- A pivot pin through the mast of a toy excavator. One carries the boom and a rocking water cylinder, the other a second such cylinder.
- Datum: middle of the pin.
- Mast plates: 3 mm thick, centred 15.5 mm either side, with 2.7 mm holes.
- Moving plates between them: 3 mm thick, 2.8 mm holes, the innermost pair centred 8.5 mm either side. They turn through about 40° at most, slowly.
- Soft retaining rings: 3.3 mm long with a 2.3 mm bore, pushed on at both ends outside the mast by a child's fingers.
- A syringe barrel passes close by: its wall is 1.65 mm from the pin's axis.
- Worst load: 73 N across the pin, shared by the innermost pair.
- Indoor toy for age 8 and over, near water.
- 40,000 a year.

Space beside the barrel limits the pin's radius to less than 1.65 mm, and the load then decides the material. At 2.5 mm diameter the pin clears the barrel by 0.4 mm. Each innermost plate presses with 36.5 N at 7 mm from its mast plate, so bending is 36.5 x 7 / 1.53 mm³ = 167 MPa. That rules out wood and common plastics and is easy for C45 steel.

Plain wire is cut to length, with no grooves or threads, because the rings grip the bare surface. The same diameter slips through the 2.7 mm holes and runs in the 2.8 mm ones. Nickel plating protects it from splashes.

The length is 48 mm. Mast and rings take 40.6 mm, so 3.7 mm stands out at each end. Both ends have a 0.3 mm chamfer, which starts the rings and removes the sharp edge.

The part in CadQuery (millimetres):

```python
"""Mast shaft."""

import cadquery as cq

SHAFT_D, SHAFT_CHAMFER = 2.5, 0.3
MAST_SHAFT_L = 48
length = MAST_SHAFT_L

result = (
    cq.Workplane("XY")
    .circle(SHAFT_D / 2)
    .extrude(length / 2, both=True)
    .faces("<Z or >Z")
    .edges()
    .chamfer(SHAFT_CHAMFER)
)
```
